In a crimping head, a push rod straightens a toggle that lifts the tail of the upper jaw. This part joins jaw, strut and rod. Positions are from the knee's axis with the jaws shut.

- **Knee:** 10.02 mm pin, turning in the strut's fork.
- **Tail:** 10.02 mm pin, 8 mm ahead and 18 mm up, turning in the jaw.
- **Wrist:** 8.02 mm pin, 16.5 mm behind and 1 mm down, turning in the rod's fork.
- **Slots:** all three neighbours straddle the part with slots 4 mm wide. The strut's slot leaves 8.6 mm below the knee, and the rod's leaves 8 mm behind the wrist.
- **Pins:** they must not turn or wander in this part.
- **Load:** 11.5 kN of thrust at the tail and 6.5 kN from the rod. A jam can raise these to about 20 and 12 kN. Opening pulls only lightly.
- **Conditions:** oiled each shift, 600 strokes an hour.
- **Make:** 1,500 a year.

Three pins have to keep their spacing under 11.5 kN in a 4 mm slot. A flat plate does this: 42CrMo4, laser-cut, drilled undersize, hardened and ground to 3.8 mm, which leaves 0.2 mm of side play. The holes are then honed to 10 and 8 mm, +0.01 at most, because a drilled hole can come out wider than its pin.

The pins are pressed in with 0.01 to 0.02 mm interference, so they turn in the wider outer members and not in this thin one. Pressure in the tail hole is 11,500 / (10 × 3.8) = 303 N/mm², and 20,000 / 38 = 526 N/mm² in a jam. Such pressure is acceptable in a hardened, fixed seat but not in a running one.

The outline is a band drawn round three eyes, of 8 mm radius at knee and tail and 6.5 mm at the wrist. In a crimp every pin presses toward the solid middle of the plate. The rims, 3 mm and 2.5 mm thick outside the holes, carry only the opening pull and the tension from the press fit. That is at most about 290 N/mm² round the 10 mm holes and 360 N/mm² round the wrist's, which hardened 42CrMo4 bears well. The eyes also clear the roots of the strut's and rod's slots.

CAD program (CadQuery, mm):

```python
"""Toggle link."""

import math
import cadquery as cq

LINK_T = 3.8
PIN_D = 10
WRIST_D = 8
TAIL_PIN = (30, 17)
KNEE_PIN = (38, -1)
WRIST_PIN = (54.5, -2)
EYE_R = 8
WRIST_R = 6.5


def plus(a, b):
    return (a[0] + b[0], a[1] + b[1])


def minus(a, b):
    return (a[0] - b[0], a[1] - b[1])


def turned(point, angle):
    c, s = math.cos(math.radians(angle)), math.sin(math.radians(angle))
    return (point[0] * c - point[1] * s, point[0] * s + point[1] * c)


def heading(a, b):
    return math.degrees(math.atan2(b[1] - a[1], b[0] - a[0]))


def band(circles):
    """The outline of a band drawn round circles (centre, radius), given anticlockwise."""
    following = circles[1:] + circles[:1]
    outs = [
        heading(a, b) - math.degrees(math.acos((ra - rb) / math.dist(a, b)))
        for (a, ra), (b, rb) in zip(circles, following)
    ]
    centre, radius = circles[0]
    shape = cq.Workplane("XY").moveTo(*plus(centre, turned((radius, 0), outs[0])))
    for (centre, radius), out, next_out in zip(following, outs, outs[1:] + outs[:1]):
        middle = out + (next_out - out) % 360 / 2
        shape = shape.lineTo(*plus(centre, turned((radius, 0), out))).threePointArc(
            plus(centre, turned((radius, 0), middle)),
            plus(centre, turned((radius, 0), next_out)),
        )
    return shape.close()


tail, wrist = minus(TAIL_PIN, KNEE_PIN), minus(WRIST_PIN, KNEE_PIN)
link = (
    band([((0, 0), EYE_R), (wrist, WRIST_R), (tail, EYE_R)])
    .pushPoints([(0, 0), tail])
    .circle(PIN_D / 2)
    .pushPoints([wrist])
    .circle(WRIST_D / 2)
    .extrude(LINK_T / 2, both=True)
)

result = link
```
